One micro servo closes a small robot gripper. Your jaw sits on it and must drive a second jaw by the same angle the other way. Datum: the servo's axis, x outward, y up, seen from the front.

- Servo horn behind you: two screw holes for M2, 11.4 mm apart about the axis, on a line at -20°. Its screws come from behind. An M2 pan-head screw from the front, head 4 mm, holds horn and jaw to the shaft.
- Second jaw: same plane, pivot at x = -19.5. The distance may be out by 0.2 mm. It will be cut to match you.
- Finger bracket behind you: M3 screws at (16.7, -11) and (16.7, -17.5).

The jaw turns 18° outward and 28° inward from here. The servo stalls at 0.2 N m, and either jaw may be blocked alone. Dry, unlubricated. We build 2,000 grippers a year.

Equal and opposite turning from two close pivots asks for gear teeth on the jaws themselves. Module 1.5 with 13 teeth to the circle gives the 19.5 mm centres exactly. At a 25° pressure angle 13 teeth need no undercut. The 0.25 mm backlash lets the pair run down to about 19.25 mm, so a 0.2 mm error doesn't bind it.

Only the side that meshes has teeth: five gaps, enough for the 46° of swing. With one jaw blocked a tooth carries 0.2 / 0.00975 = 21 N, about 11 MPa on a 4 mm face.

Dry running asks for a hard skin on the teeth: bare 6061 teeth sliding on a second jaw of the same alloy would gall. So the jaw is hard-anodised, 25 µm thick, after milling and tapping, with the M2 threads masked. Half the coat grows outward, which over the two flanks of a tooth and the two of its gap would take 0.055 mm of backlash. The teeth and the pivot hole are therefore milled to hold their drawn sizes after coating, so that the backlash stays 0.25 mm. The second jaw's designer is asked for the same 25 µm coat, with the teeth's drawn sizes holding after coating and the pivot bore masked.

The jaw is 4 mm 6061-T6, laser-cut with a plain sector. The teeth, the pivot hole and its counterbore are then milled in one set-up, so the teeth run true to the shaft. The slot in the arm takes the screw that holds the jaw for this.

The 2.1 mm pivot hole centres the jaw on the shaft's screw. The horn's screws get M2 threads, the bracket's 3.4 mm holes.

CAD program (build123d, mm):

```python
"""Driven jaw, hard-anodised 0.025 thick with its M2 threads masked; teeth and pivot hole are drawn as coated."""

from math import acos, cos, degrees, radians, sin, tan
from build123d import *

THICK = 4
M2, M2_5, M3, M4 = 2, 2.5, 3, 4
CLEAR = {M2: 2.4, M2_5: 2.9, M3: 3.4, M4: 4.5}
SPARE_HOLE = 3.2
MICRO_PCD = 11.4
MICRO_SCREW_HOLE = 4.4
MODULE, TEETH, BACKLASH, PRESSURE_ANGLE = 1.5, 13, 0.25, 25  # at 25 degrees 13 teeth need no undercut
JAW_SPAN = MODULE * TEETH
JAW_TIP_R, JAW_ROOT_R = MODULE * (TEETH / 2 + 1), MODULE * (TEETH / 2 - 1.25)
JAW_SECTOR, JAW_BACK_R, JAW_HORN_TURN = (120, 240), 9.5, -20
JAW_GAPS = {1: 5, -1: 4}  # of the driven and the idle jaw
JAW_SCREW_HOLE, JAW_SINK = 2.1, 1.5  # the spline's screw centres the driven jaw
GAP_ROOT_R = 0.8  # the cutter's round at the teeth's roots
JAW_SLOT_AT, JAW_SLOT, JAW_SLOT_ANGLE, JAW_HOLES = (12.5, -4.5), (8, 3), -42, {SPARE_HOLE: [(-1, 6.5)]}
FINGER_SCREWS = [(16.7, -11), (16.7, -17.5)]  # outward and up from a jaw's pivot; through the finger's thread into a thin lock nut


def polar(radius, angle, centre=(0, 0)):
    return (centre[0] + radius * cos(radians(angle)), centre[1] + radius * sin(radians(angle)))


def circle_of(diameter, count, start=0, centre=(0, 0)):
    return [polar(diameter / 2, start + k * 360 / count, centre) for k in range(count)]


def outline(corners, radius=1):
    """A polygon with rounded corners; a corner's third number is its own radius."""
    with BuildSketch() as shape:
        Polygon(*[corner[:2] for corner in corners], align=None)
        for x, y, *own in corners:
            if r := own[0] if own else radius:
                fillet(shape.vertices().sort_by_distance((x, y, 0))[0], r)
    return shape.sketch


def holes(diameter, places):
    """Cuts round holes in the sketch that is being drawn."""
    with Locations(*places):
        Circle(diameter / 2, mode=Mode.SUBTRACT)


def spare_holes(table):
    """Holes for accessories and cable ties, listed by diameter."""
    for diameter, places in table.items():
        holes(diameter, places)


def gap_flank():
    """Five points from foot to tip of the involute, on one side of a tooth gap that lies on +x."""
    pitch_r = JAW_SPAN / 2
    base_r = pitch_r * cos(radians(PRESSURE_ANGLE))
    involute = lambda r: degrees(tan(acos(base_r / r)) - acos(base_r / r))
    half = 90 / TEETH + degrees(BACKLASH / 4 / pitch_r) - involute(pitch_r)
    return [polar(r, half + involute(r)) for r in (base_r, (base_r + pitch_r) / 2, pitch_r, pitch_r + MODULE / 2, JAW_TIP_R + 0.3)]


def tooth_gap():
    foot, low, middle, high, tip = gap_flank()
    root = [(JAW_ROOT_R + GAP_ROOT_R, side * GAP_ROOT_R) for side in (1, -1)]
    with BuildSketch() as gap:
        with BuildLine():
            ThreePointArc(foot, low, middle)
            ThreePointArc(middle, high, tip)
            Polyline(tip, (tip[0] + 1, tip[1]), (tip[0] + 1, 0))
            Line(foot, root[0])
            mirror(about=Plane.XZ)
            ThreePointArc(root[0], (JAW_ROOT_R, 0), root[1])
        make_face()
    return gap.sketch


def gap_angles(side):
    return [180 + (k - (JAW_GAPS[side] - 1) / 2) * 360 / TEETH for k in range(JAW_GAPS[side])]


def jaw_outline(side, toothed):
    """x points outward from the jaw's pivot."""
    with BuildSketch() as blank:
        Circle(JAW_TIP_R)
        Polygon((0, 0), *[polar(3 * JAW_TIP_R, a) for a in (JAW_SECTOR[0], 180, JAW_SECTOR[1])], align=None, mode=Mode.INTERSECT)
        top, bottom = [(*polar(JAW_TIP_R, a), 0) for a in JAW_SECTOR]
        add(outline([(-3, 0, 0), top, (1, JAW_BACK_R, 6), (6.5, 7, 4), (20, -4, 2), (20.2, -21), (13.2, -21), (11.5, -12.5, 3), (4, -8.3, 3), bottom]))
        with Locations(JAW_SLOT_AT):
            SlotOverall(*JAW_SLOT, rotation=JAW_SLOT_ANGLE, mode=Mode.SUBTRACT)
        spare_holes(JAW_HOLES)
        holes(CLEAR[M3], FINGER_SCREWS)
        if toothed:
            with Locations(*[Rot(0, 0, a) for a in gap_angles(side)]):
                add(tooth_gap(), mode=Mode.SUBTRACT)
    return blank.sketch


toothed = True

with BuildPart() as jaw:
    with BuildSketch():
        add(jaw_outline(1, toothed))
        holes(M2, circle_of(MICRO_PCD, 2, JAW_HORN_TURN))
    extrude(amount=THICK)
    with Locations((0, 0, THICK)):
        CounterBoreHole(JAW_SCREW_HOLE / 2, MICRO_SCREW_HOLE / 2, JAW_SINK)

result = jaw.part
```
